A 10 kg battery sits on the floor of a tracked robot and must not walk sideways when the robot turns or bumps. Straps hold it down already. This part holds one side of it; a second one faces it from the other side.

From the hull's middle, the battery's side is at 140 mm and the hull's wall at 166. The battery is 190 mm long and 135 high. A foam pad, 6 mm thick, 30 high and 180 long, goes between part and battery, with its middle 27 mm above the floor. Two upright M5 studs stand in the floor, 158 mm from the middle and 70 mm either side of the battery's centre. Above them, an 8 mm doubler on the wall reaches in to 158 mm; its lower edge is 41 mm above the floor at the front stud and 70 mm at the rear one. The floor is screwed to the hull from below.

Take 200 N sideways at the pad. Some damp gets in. It must come out with a spanner from above. We need 400 a year.

There are 26 mm between battery and wall, and the pad takes 6. A simple angle fits the rest: an upright behind the pad and a foot that points to the wall, over the studs. Turned the other way, the foot would lie under the battery.

It is laser-cut from 2 mm S235, folded once and zinc plated against damp. The upright is 42 mm high, so it backs the whole pad, and 180 mm long to match it. At the fold, 200 N x 25 mm = 5 N m on 180 x 2² / 6 = 120 mm³ gives 42 MPa.

The foot ends 1 mm short of the wall. When the battery pushes, the part tips about that outer edge, 7 mm beyond the studs. Each stud then holds 200 x 27 / 7 / 2 = 386 N, which is little for M5. The two slots for the studs are 5.5 mm wide: the battery can push the part 0.25 mm toward the wall before their closed ends meet the studs.

The doubler ends right over the middle of the studs, and a 12 mm socket needs 6 mm beyond that. So the part comes out without its nuts being turned: the slots are open toward the wall. The nuts go on before the floor is fitted, and stop a quarter turn, 0.2 mm, short of tight. They are flanged M5 lock nuts, which keep their place without being tight; the flange, 11.8 mm across, spans the slot. The pad's middle can then lean 0.2 x 27 / 7 = 0.8 mm, which the foam takes up.

To take the part out, undo the straps with a spanner from above and lift the battery out. Slide the part 13 mm toward the hull's middle, clear of the nuts, and lift it. With the battery in, that way is barred: the pads of both sides are 12 mm thick together, and never squeeze flat.

CAD program (CadQuery, mm):

```python
"""Battery stop. A padded angle on each side keeps the pack from walking across the hull."""

import cadquery as cq

CLEAR = {3: 3.4, 4: 4.5, 5: 5.5, 6: 6.6, 8: 8.5, 10: 11, 12: 12.5}
HULL_W = 340
WALL = 4
COVER_T = 2
INSIDE_X = HULL_W / 2 - WALL
FOLD_R = 2
BATTERY = (280, 190, 135)
PAD_T = 6
PAD_L, STOP_H, STOP_STUD_X, STOP_STUD_Y = BATTERY[1] - 10, 42, 158, (-70, 70)

STOP_X = BATTERY[0] / 2 + PAD_T + COVER_T
STOP_LINE = [(STOP_X, STOP_H), (STOP_X, COVER_T), (INSIDE_X - 1, COVER_T)]

stop = (
    cq.Workplane("XZ")
    .polyline(STOP_LINE + [(INSIDE_X - 1, 0), (STOP_X - COVER_T, 0), (STOP_X - COVER_T, STOP_H)])
    .close()
    .extrude(PAD_L / 2, both=True)
    .edges(cq.selectors.NearestToPointSelector((STOP_X, 0, COVER_T)))
    .fillet(FOLD_R)
    .edges("<X and <Z")
    .fillet(FOLD_R + COVER_T)
)

# slots, open toward the wall: the foot slides out from under its nuts
slots = (
    cq.Workplane("XY")
    .pushPoints([(INSIDE_X, y) for y in STOP_STUD_Y])
    .slot2D(2 * (INSIDE_X - STOP_STUD_X) + CLEAR[5], CLEAR[5])
    .extrude(COVER_T)
)

result = stop.cut(slots)
```
